- Steadies the tail of a cable tube that turns with a robot's forearm, ±180° at up to 225°/s, and protects the leads that leave it.
- Tube: aluminium, 25 outside, 22 inside; its tail stands 9 mm out of the mounting face.
- Mounting face: an aluminium bulkhead with an opening 58 mm across round the tube, and M3 threads 36 mm either side of the axis.
- A motor plate stands on one side at right angles to the line of those threads, its edge 18 mm from the axis when the belt is tight; its slots let it slide 2 mm nearer. The motor behind it comes to 19 mm from the axis and reaches 111 mm out of the mounting face.
- Four leads of 5 mm diameter pass through. Their plugs, up to 20 mm across, can't pass beside the other leads, and the bush must come off with the plugs left on the leads.
- No lubrication. 300 a year.

An aluminium tube turning slowly without grease wants a plastic bearing, so I choose acetal. At 300 a year I mill it from plate; a mould wouldn't pay.

The bush bridges the 58 mm opening and is 18 mm thick. From the front, a 25.4 mm bore, 10 mm deep, carries the tube's tail with 0.2 mm of play all round. Behind it the hole narrows to 21 mm, less than the tube's own 22, which keeps the leads off the tube's cut edge everywhere but at the slit. The rear edges are rounded to 0.8 mm to spare them too.

A 7 mm slit on the motor's side lets the 5 mm leads out sideways, one by one, with their plugs on. The bush must first be unscrewed, drawn back off the tail and moved away from the motor, which otherwise leaves only 3.2 mm at the slit's mouth. The body is 16.5 mm in radius there, but the slit's rounded corners end 15.8 mm from the axis, 2.2 mm clear of the motor plate. It swells to 22 mm on the side away from the motor to make up for the slit. The plate can slide 2 mm nearer, which leaves 0.2 mm, and the M3 screws' play in their holes can use that up. So the bush comes off before the belt is slackened and goes on after it is tightened.

The slit can't hold a lead back: a 5 mm lead can drop into its 7 mm, and rubs there on the slit's edges and on the end of the turning tube. Left sharp, these would cut into the lead's sheath. So the slit's corners are rounded to 1 mm where it meets the hole and the outside, and the hole's front edge, just behind the tail, has a 1 mm chamfer. I ask the tube's designer to round the inner edge of the tail to 1 mm as well, which leaves 0.5 mm of the 1.5 mm wall flat. Deep counterbores leave 5 mm under the M3 heads.

The part in build123d (millimetres):

```python
"""J4 tube bush. Bridges the bulkhead's opening; the leads go in sideways through its slit. The mounting face is z = 0, and the motor stands toward +x."""

import math
from typing import NamedTuple
from build123d import *

CLEARANCE = {3: 3.4, 4: 4.5, 5: 5.5, 6: 6.6, 8: 9, 10: 11, 14: 15.5, 16: 18}
DRILL_POINT = 140


class Holes(NamedTuple):
    """Like holes. Each place stands on the face, with its z out of the metal."""
    places: list
    d: float
    depth: float
    pitch: float = 0  # tapped
    seat: tuple = ()  # counterbore: diameter, depth
    reamed: bool = False

    @property
    def core(self):
        return round(self.d - self.pitch + 0.001, 1) if self.pitch else self.d

    @property
    def drilled(self):
        return self.depth + 3 * self.pitch


def polar(radius, angle, centre=(0, 0)):
    return centre[0] + radius * math.cos(math.radians(angle)), centre[1] + radius * math.sin(math.radians(angle))


def corners(across, along, centre=(0, 0)):
    """Spots at the corners of a rectangle."""
    return [(centre[0] + u * across / 2, centre[1] + v * along / 2) for u, v in ((1, 1), (-1, 1), (-1, -1), (1, -1))]


def place(way, level, spot=(0, 0), spin=0):
    """A place with its z along way ("+X" ... "-Z"), at level on that axis; spot gives the two other coordinates."""
    axis, sign = "XYZ".index(way[1]), int(way[0] + "1")
    origin = [*spot[:axis], level, *spot[axis:]]
    return Location(Plane(origin, x_dir=(0, 1, 0) if axis == 0 else (1, 0, 0), z_dir=[sign * (k == axis) for k in range(3)])) * Rot(0, 0, spin)


def on(way, level, spots):
    return [place(way, level, spot) for spot in spots]


def clear(size, places, thickness, seat=()):
    """Clearance holes through a wall."""
    return Holes(places, CLEARANCE[size], thickness + 0.5, seat=seat)


LEAD_IN = 0.5
DISH_LUG_R = 5.5
DISH_SPOTS = [(0, -36), (0, 36)]
TUBE_BUSH_H, TUBE_BUSH_EAR, TUBE_BUSH_SLIT = 18, 5, 7
TUBE_BUSH_CORNER, TUBE_BUSH_RIM = 1, 0.8  # radii that spare the leads: on the slit's corners, and on the rear edges
TUBE_BUSH_HOLES = clear(3, on("+Z", TUBE_BUSH_H, DISH_SPOTS), TUBE_BUSH_H, seat=(6.5, TUBE_BUSH_H - TUBE_BUSH_EAR))
J4_TUBE_D = 25
J4_TUBE_WALL = 1.5
J4_TUBE_BORE = J4_TUBE_D - 2 * J4_TUBE_WALL
TUBE_BUSH = [(0, 0, 16.5), (*DISH_SPOTS[1], DISH_LUG_R), (-4, 0, 18), (*DISH_SPOTS[0], DISH_LUG_R)]  # circles that its outline runs round; it is thick on the side away from the motor, and slit toward the motor


def outline(points):
    """A flat face through corners (u, v) or (u, v, radius)."""
    edges, ends = [], []
    for a, b, c in zip(points[-1:] + points[:-1], points, points[1:] + points[:1]):
        corner, radius = Vector(b[:2]), b[2] if len(b) > 2 else 0
        back, ahead = (Vector(a[:2]) - corner).normalized(), (Vector(c[:2]) - corner).normalized()
        half = math.radians(back.get_angle(ahead)) / 2
        ends.append((corner + back * (radius / math.tan(half)), corner + ahead * (radius / math.tan(half))))
        if radius:
            edges.append(Edge.make_three_point_arc(ends[-1][0], corner + (back + ahead).normalized() * (radius / math.sin(half) - radius), ends[-1][1]))
    edges += [Edge.make_line(a[1], b[0]) for a, b in zip(ends, ends[1:] + ends[:1])]
    return upward(Face(Wire(edges)))


def upward(face):
    return face if face.normal_at().Z > 0 else -face


def oblong(across, along, radius=0, centre=(0, 0)):
    return outline([(*spot, radius) for spot in corners(across, along, centre)])


def wrap(circles, grow=0):
    """The face inside a band laid anticlockwise round circles (u, v, radius)."""
    circles = [(u, v, r + grow) for u, v, r in circles]
    pairs = list(zip(circles, circles[1:] + circles[:1]))
    leave = [math.degrees(math.atan2(b[1] - a[1], b[0] - a[0]) - math.acos((a[2] - b[2]) / math.dist(a[:2], b[:2]))) for a, b in pairs]
    edges = []
    for (a, b), arrive, angle in zip(pairs, leave[-1:] + leave[:-1], leave):
        edges.append(Edge.make_three_point_arc(*(polar(a[2], t, a) for t in (arrive, arrive + (angle - arrive) % 360 / 2, angle))))
        edges.append(Edge.make_line(polar(a[2], angle, a), polar(b[2], angle, b)))
    return Face(Wire(edges))


def cut(*bodies):
    add(list(bodies), mode=Mode.SUBTRACT)


def drill(*patterns):
    """Takes the holes out of the piece that is being built, with the drill's point."""
    cutters = []
    for holes in patterns:
        point = holes.core / 2 / math.tan(math.radians(DRILL_POINT / 2))
        mouth = [(holes.seat[0] / 2, 0.5), (holes.seat[0] / 2, -holes.seat[1]), (holes.d / 2, -holes.seat[1])] if holes.seat else [(holes.d / 2, 0.5)]
        side = [(0, 0.5), *mouth, (holes.d / 2, -holes.depth), (holes.core / 2, -holes.depth), (holes.core / 2, -holes.drilled), (0, -holes.drilled - point)]
        cutter = Solid.revolve(Face(Wire.make_polygon([(r, 0, z) for r, z in dict.fromkeys(side)])), 360, Axis.Z)
        cutters += [spot * cutter for spot in holes.places]
    cut(*cutters)


class Bore(NamedTuple):
    """A machined seat, with a chamfer at its mouth."""
    place: Location
    d: float
    depth: float
    chamfer: float = LEAD_IN


def bore(*seats):
    for seat in seats:
        r, c = seat.d / 2, seat.chamfer
        side = [(0, 0), (r + c, 0), (r, -c), (r, -seat.depth), (0, -seat.depth)]
        cut(seat.place * Solid.revolve(Face(Wire.make_polygon([(u, 0, z) for u, z in dict.fromkeys(side)])), 360, Axis.Z))


TUBE_BUSH_BORES = [Bore(place("-Z", 0), J4_TUBE_D + 0.4, 10, 1), Bore(place("-Z", 10), J4_TUBE_BORE - 3, 2, 2)]  # one carries the tube's tail, the other is a cone that takes 1 mm off the front edge of the hole behind it


def tube_bush_slit():
    return oblong(J4_TUBE_D, TUBE_BUSH_SLIT, TUBE_BUSH_SLIT / 2 - 0.1, (J4_TUBE_D / 2, 0))


def tube_bush_plan():
    """The outline less the slit and the hole, which hides the tube's edge from the leads, except at the slit."""
    reach = TUBE_BUSH_SLIT / 2 + 0.1
    with BuildSketch() as plan:
        add(wrap(TUBE_BUSH))
        Circle(J4_TUBE_BORE / 2 - 0.5, mode=Mode.SUBTRACT)
        add(tube_bush_slit(), mode=Mode.SUBTRACT)
        fillet(plan.vertices().filter_by_position(Axis.Y, -reach, reach), TUBE_BUSH_CORNER)
    return upward(plan.sketch.face())


with BuildPart() as bush:
    extrude(tube_bush_plan(), TUBE_BUSH_H)
    fillet(bush.faces().sort_by(Axis.Z)[-1].edges(), TUBE_BUSH_RIM)
    bore(*TUBE_BUSH_BORES)
    drill(TUBE_BUSH_HOLES)

result = bush.part
```
